Design the nut that presses a sealing ferrule onto the floor of a valve port. Measure everything from that floor.

The port is 1/4-28 UNF (6.35 mm, pitch 0.907 mm), 8 mm deep, with thread crests at 5.36 mm. The ferrule has a rim 5 mm across and 0.8 mm thick, then a cone from 4.24 mm down to 2.7 mm at 5.5 mm height, 9.3° half angle. Its tip must close first, then the whole cone. That takes about 0.5 mm of travel after first touch, and the nut must not reach the rim.

A 1.59 mm tube runs up through the nut, which must turn freely on it. A sleeve on the tube, 2.3 mm across, starts 18.6 mm up or higher and has to stop the nut.

Users tighten to 400 N mm with a 6.35 mm spanner, giving about 315 N of thrust. Expect acid drips and 60 °C. Quantity: 1,000 a year.

The ferrule wedges the nut open, so the seat decides the material. Thrust of 315 N on a 10° half angle gives a mean hoop stress of about 40 MPa, and more at the lip. PEEK carries that and stands acid drips.

The seat is 0.7° blunter than the ferrule, so the tip closes first. With a 4.1 mm mouth, it meets the tip while the nose is 1.53 mm off the floor; after 0.48 mm of travel, 0.25 mm remains to the rim. The 5 mm nose is plain, because it swells and a thread there could bind. That leaves 3.6 full threads engaged.

A 1.8 mm bore runs free on the tube, and its 2.1 mm rear opening can't pass the sleeve.

At 1,000 a year I turn it from rod in one chucking, then mill the hexagon. A 0.9 mm relief lets the threading tool run out, and a 2.5 mm pilot hole gives the boring bar room. The seat's cone ends in that hole, 4.5 mm from the nose. Carried on past it, the cone would meet the 1.8 mm bore 6.5 mm from the nose, where the bar has no room.

CAD program (CadQuery, mm):

```python
"""Nut. Nose on z = 0, head up."""

import math

import cadquery as cq

THREAD_D = 6.35
NOSE_D, NOSE_L = 5, 3.3
THREAD_L, RELIEF_L = 6.9, 0.9  # the relief is as wide across as the nose
HEAD_D, HEAD_FLATS, HEAD_L = 7.1, 6.35, 5
THREAD_END = NOSE_L + THREAD_L
HEAD_AT = THREAD_END + RELIEF_L
NUT_L = HEAD_AT + HEAD_L
THREAD_CHAMFER, HEAD_CHAMFER, EDGE = 0.4, 0.4, 0.15
NUT_BORE = 1.8
SEAT_D, SEAT_ANGLE = 4.1, 10  # mouth and half angle of the cone that closes the ferrule
PILOT_D, PILOT_L = 2.5, 5.3  # the cone ends in this hole, which leaves room ahead of the ferrule's tip
SEAT_L = (SEAT_D - PILOT_D) / 2 / math.tan(math.radians(SEAT_ANGLE))  # from the nose to the cone's end

nut = (
    cq.Workplane("XZ")
    .polyline([
        (0, 0), (NOSE_D / 2 - EDGE, 0), (NOSE_D / 2, EDGE), (NOSE_D / 2, NOSE_L),  # nose
        (THREAD_D / 2, NOSE_L + THREAD_CHAMFER), (THREAD_D / 2, THREAD_END - THREAD_CHAMFER),  # thread
        (NOSE_D / 2, THREAD_END), (NOSE_D / 2, HEAD_AT),  # relief
        (HEAD_D / 2 - HEAD_CHAMFER, HEAD_AT), (HEAD_D / 2, HEAD_AT + HEAD_CHAMFER),  # head
        (HEAD_D / 2, NUT_L - HEAD_CHAMFER), (HEAD_D / 2 - HEAD_CHAMFER, NUT_L), (0, NUT_L),
    ])
    .close()
    .revolve(360, (0, 0), (0, 1))
)

# spanner flats
flats = (
    cq.Workplane("XY", origin=(0, 0, HEAD_AT))
    .circle(HEAD_D)
    .polygon(6, HEAD_FLATS / math.cos(math.pi / 6))
    .extrude(HEAD_L)
)
nut = nut.cut(flats)

# bore, eased where the tube leaves it
nut = nut.faces(">Z").workplane(origin=(0, 0, 0)).cskHole(NUT_BORE, NUT_BORE + 2 * EDGE, 90)

# ferrule seat and pilot hole
seat = (
    cq.Workplane("XZ")
    .polyline([(0, 0), (SEAT_D / 2, 0), (PILOT_D / 2, SEAT_L), (PILOT_D / 2, PILOT_L), (0, PILOT_L)])
    .close()
    .revolve(360, (0, 0), (0, 1))
)
nut = nut.cut(seat)

# the pilot drill's point
nut = nut.faces("<Z").workplane(offset=-PILOT_L, origin=(0, 0, 0)).cskHole(NUT_BORE, PILOT_D, 118)

result = nut
```
